A robot's wrist bends up and down between the two cheeks of its forearm, and a buffer on the flat wall between them must end the travel both ways. The wrist axis lies 69 mm in front of this wall. The part that lands is a steel cylinder 60 mm across, whose centreline passes through the wrist axis. It runs from 31 to 59 mm out from that axis, and a flange of the same width turns beyond it, out to 65 mm. It must swing freely to 135° either way from straight ahead and be stopped before 141°, where metal would meet. The drive's 16 N m peak presses it in with about 300 N. The wall has an M4 tapped hole level with the axis, and holes of 4.5 mm at 10 mm above and below it. A steel sleeve 6 mm across and 3.5 mm long goes round the screw, under a 9 mm washer. The wrist's body comes no nearer than 31 mm to the wall. 1,500 a year are needed.

Both ends of travel are symmetric about the central screw, so one block serves both. It stands 13 mm high and 38 mm tall along the wall. Its two flanks are hollowed to the cylinder's own 30 mm radius, placed where the cylinder lies at 135.7°. The steel therefore beds on a surface about 9 by 7.8 mm, and 300 N makes a little over 4 MPa. Urethane of 95 Shore A carries that and still gives.

A blow that lands square has no lever about the single screw, but one off centre tries to turn the block round it, and so does the washer as the screw is tightened. Two moulded pegs, 4.4 mm across and 2.5 mm long, sit in the wall's holes and prevent it.

The middle swells to 14 mm across to make room for a well, in which the screw's head stays below the top of the block. Its floor is 4 mm thick round the 3.5 mm sleeve, so the washer squeezes it by 0.5 mm and then seats on steel. Injection moulding forms hollows, pegs and well together.

The model, in build123d:

```python
"""J5 bumper. Of 95 Shore A urethane; its flanks are cradles in which the steel cylinder lands just past each end of the wrist's range (J5). Two pegs keep it from turning.
z = 0 lies on the wall; z points to the wrist axis, and y up."""

import math
from build123d import *

FOREARM = 250
RANGE = dict(J1=(-170, 170), J2=(-160, 65), J3=(-51, 225), J4=(-200, 200), J5=(-135, 135), J6=(-360, 360))
DRAFT = 1
CAPTIVE = 0.2  # interference of the screw's steel sleeve in the urethane


def polar(r, angle, at=(0, 0)):
    return at[0] + r * math.cos(math.radians(angle)), at[1] + r * math.sin(math.radians(angle))


def four(u, v):
    return [(u, v), (-u, v), (-u, -v), (u, -v)]


CROTCH = 181
BUMPER_HALF, BUMPER_SPACER_D = (3.9, 19), 6
BUMPER_FLOOR, BUMPER_PEGS, PEG_D, PEG_L = 4, [(0, 10), (0, -10)], 4.5, 2.5  # of the J5 bumper
HAND_D = 60


def wrap(circles, inset=0):
    """The face inside circles (x, y, r), taken anticlockwise, and the tangents between them; r < 0 is a hollow, r = 0 a corner."""
    rings = [(x, y, r - inset) for x, y, r in circles]
    ways = [math.degrees(math.atan2(b[1] - a[1], b[0] - a[0]) - math.acos((a[2] - b[2]) / math.dist(a[:2], b[:2])))
            for a, b in zip(rings, rings[1:] + rings[:1])]
    edges = []
    for k, (a, b) in enumerate(zip(rings, rings[1:] + rings[:1])):
        if a[2]:
            sweep = (ways[k] - ways[k - 1]) % math.copysign(360, a[2])
            edges.append(Edge.make_three_point_arc(*(polar(a[2], ways[k - 1] + sweep * t, a) for t in (0, 0.5, 1))))
        edges.append(Edge.make_line(polar(a[2], ways[k], a), polar(b[2], ways[k], b)))
    return Face(Wire(edges))


def outline(corners, inset=0, radius=0):
    """A polygon through corners (x, y) or (x, y, radius), drawn in by inset."""
    if sum(a[0] * b[1] - a[1] * b[0] for a, b in zip(corners, corners[1:] + corners[:1])) < 0:
        corners = corners[::-1]
    normals = [Vector(b[1] - a[1], a[0] - b[0]).normalized() for a, b in zip(corners, corners[1:] + corners[:1])]
    circles = []
    for k, (x, y, *given) in enumerate(corners):
        m, n, r = normals[k - 1], normals[k], given[0] if given else radius
        sign = math.copysign(1, m.cross(n).Z)
        r = sign * max(r - sign * inset, 1) if r else 0
        at = Vector(x, y) - (m + n) * ((inset + r) / (1 + m.dot(n)))
        circles.append((at.X, at.Y, r))
    return wrap(circles)


def disc(r, at=(0, 0)):
    return Pos(*at[:2]) * Face(Wire.make_circle(r))


def plane(axis, at):
    """Sketch planes whose coordinates are (y, z), (x, z) and (x, y)."""
    return {"X": Plane.YZ.offset(at), "Y": Plane.XZ.offset(-at), "Z": Plane.XY.offset(at)}[axis]


WAY = {sign + name: Vector(*v) * (1 if sign == "+" else -1) for name, v in dict(X=(1, 0, 0), Y=(0, 1, 0), Z=(0, 0, 1)).items() for sign in "+-"}


def slab(axis, a, b, *sketches, mode=Mode.ADD):
    """Extrudes sketches from a to b along an axis."""
    return extrude([plane(axis, a) * f for s in sketches for f in s.faces()], amount=abs(b - a), dir=WAY["+-"[b < a] + axis], mode=mode)


def prism(axis, a, b, sketch):
    """The solid, its way, and its faces that lie along that way."""
    way = WAY["+-"[b < a] + axis]
    body = Solid.extrude(plane(axis, a) * sketch.face(), way * abs(b - a))
    return body, way, [f for f in body.faces() if abs(f.normal_at().dot(way)) < 0.01]


def drafted(axis, a, b, sketch, true_at=None, angle=DRAFT, mode=Mode.ADD):
    """A slab that narrows toward b, the way its die leaves; the sketch has its size at true_at."""
    body, way, walls = prism(axis, a, b, sketch)
    return add(body.draft(walls, Plane(plane(axis, a if true_at is None else true_at).origin, z_dir=way), angle), mode=mode)


def taper(axis, *levels, mode=Mode.ADD):
    """Lofts straight from each (place, sketch) to the next."""
    return add(Solid.make_loft([(plane(axis, at) * f).outer_wire() for at, f in levels], ruled=True), mode=mode)


with BuildPart() as bumper:
    drafted("Z", 0, 13, outline(four(*BUMPER_HALF), radius=2))
    drafted("Z", 0, 13, disc(7))
    for way in (1, -1):
        z, y = polar(1, way * (RANGE["J5"][1] + 0.7))
        extrude(Plane((0, 0, FOREARM - CROTCH), x_dir=(1, 0, 0), z_dir=(0, y, z)) * disc(HAND_D / 2), amount=80, dir=(0, y, z), mode=Mode.SUBTRACT)
    taper("Z", (BUMPER_FLOOR, disc(4.6)), (13, disc(4.8)), mode=Mode.SUBTRACT)
    slab("Z", 0, BUMPER_FLOOR, disc((BUMPER_SPACER_D - CAPTIVE) / 2), mode=Mode.SUBTRACT)
    for at in BUMPER_PEGS:
        drafted("Z", 0, -PEG_L, disc(PEG_D / 2 - 0.05, at), angle=3 * DRAFT)

result = bumper.part
```
